Two joints of a collaborative arm are closed by a push-in cap on an O-ring, and this part holds the cap on its Ø150 mm housing. From the housing's end face (z = 0) and the joint axis, the cap has a Ø135.4 flange up to 1.2 mm, a Ø128.9 face up to 4 mm, and two lugs at 90° and 270°, 20 mm wide, reaching a radius of 70.7 mm between 1.2 and 2.7 mm. The housing offers four M3 threads, 7 mm deep, on a Ø141 circle from 45°. Air that warms by 40 K can lift the cap with up to 190 N. The arm gets splashed and knocked, and nothing may stand proud for a sleeve to catch. We need 3,000 a year.

The lift comes to 190 / 4 = 48 N a screw, so a plastic ring is strong enough, and 3,000 a year pays for a mould. I choose PC-ABS, which stands knocks.

The ring is Ø150 and 4 mm high, flush with housing and cap. Its lower 1.2 mm is open to Ø136.5 for the cap's flange. Above that, a lip 2.8 mm thick closes to Ø130 and overlaps the flange by 2.7 mm.

Two pockets, 20.6 mm wide and 2.8 mm deep, take the lugs and leave a 1.2 mm roof, so the lugs are hidden. The four screw holes lie 45° to either side of them. Counterbores of Ø6.2 × 1.8 mm sink the 1.65 mm button heads and leave 2.2 mm under them; an M3 × 8 then enters the housing by 5.8 mm.

The outside, counterbores and holes are slightly tapered for release from the mould. The outer top edge has a 1.2 mm chamfer.

CAD program (CadQuery, mm):

```python
"""Large rim."""

from math import hypot, sqrt
import cadquery as cq

shell = 150
cap = 130
rim_circle = 141
rim_screw = (3, 8)  # screws and dowels: size, length
rim_edge = 1.2
cap_play = 1.1
RIM, RIM_COUNT = 4, 4
PRY_LUG, PRY_PLAY = (20, 1.5, 3), 0.3  # width, thickness, reach beyond the cap's flange
CAP_FLANGE = 1.2
DRAFT = 2


def half_section(*corners):
    """Points (radius, z) of a turned piece from corners (diameter, z) or (diameter, z, chamfer)."""
    points = []
    for k, (d, z, *edge) in enumerate(corners):
        if not edge:
            points.append((d / 2, z))
            continue
        for other in (corners[k - 1], corners[(k + 1) % len(corners)]):
            share = edge[0] / hypot((other[0] - d) / 2, other[1] - z)
            points.append((d / 2 + share * (other[0] - d) / 2, z + share * (other[1] - z)))
    return points


cap_seat = rim_circle - rim_screw[0] - 1.5

# The retaining ring that holds the cap in the housing.
rim_section = half_section((cap_seat, 0), (shell, 0), (shell - 0.1, RIM, rim_edge), (cap, RIM, 0.3), (cap, CAP_FLANGE),
                           (cap_seat, CAP_FLANGE))
piece = cq.Workplane("XZ").polyline(rim_section).close().revolve(360, (0, 0), (0, 1))

# The outline of the cap's two lugs, from tip to tip.
width, thickness, reach = PRY_LUG
tip = (cap_seat - cap_play) / 2 + reach + PRY_PLAY
x = width / 2 + PRY_PLAY
y = sqrt(tip**2 - x**2)
pry_pockets = (
    cq.Workplane("XY")
    .moveTo(x, -y)
    .lineTo(x, y)
    .threePointArc((0, tip), (-x, y))
    .lineTo(-x, -y)
    .threePointArc((0, -tip), (x, -y))
    .close()
    .extrude(CAP_FLANGE + thickness + 0.1, taper=DRAFT)
)

size = rim_screw[0]
d = size + 0.3
(head, sunk), draft = (2 * size + 0.2, 1.8), 0.05  # counterbore: diameter, depth
seat = RIM - sunk
hole = (
    cq.Workplane("XZ")
    .polyline([(0, 0), (d / 2, 0), (d / 2 + draft, seat), (head / 2, seat), (head / 2 + draft, RIM), (0, RIM)])
    .close()
    .revolve(360, (0, 0), (0, 1))
    .val()
)
rim_holes = (
    cq.Workplane("XY")
    .polarArray(rim_circle / 2, 180 / RIM_COUNT, 360, RIM_COUNT)
    .eachpoint(lambda place: hole.moved(place))
)

result = piece.cut(pry_pockets).cut(rim_holes)
```
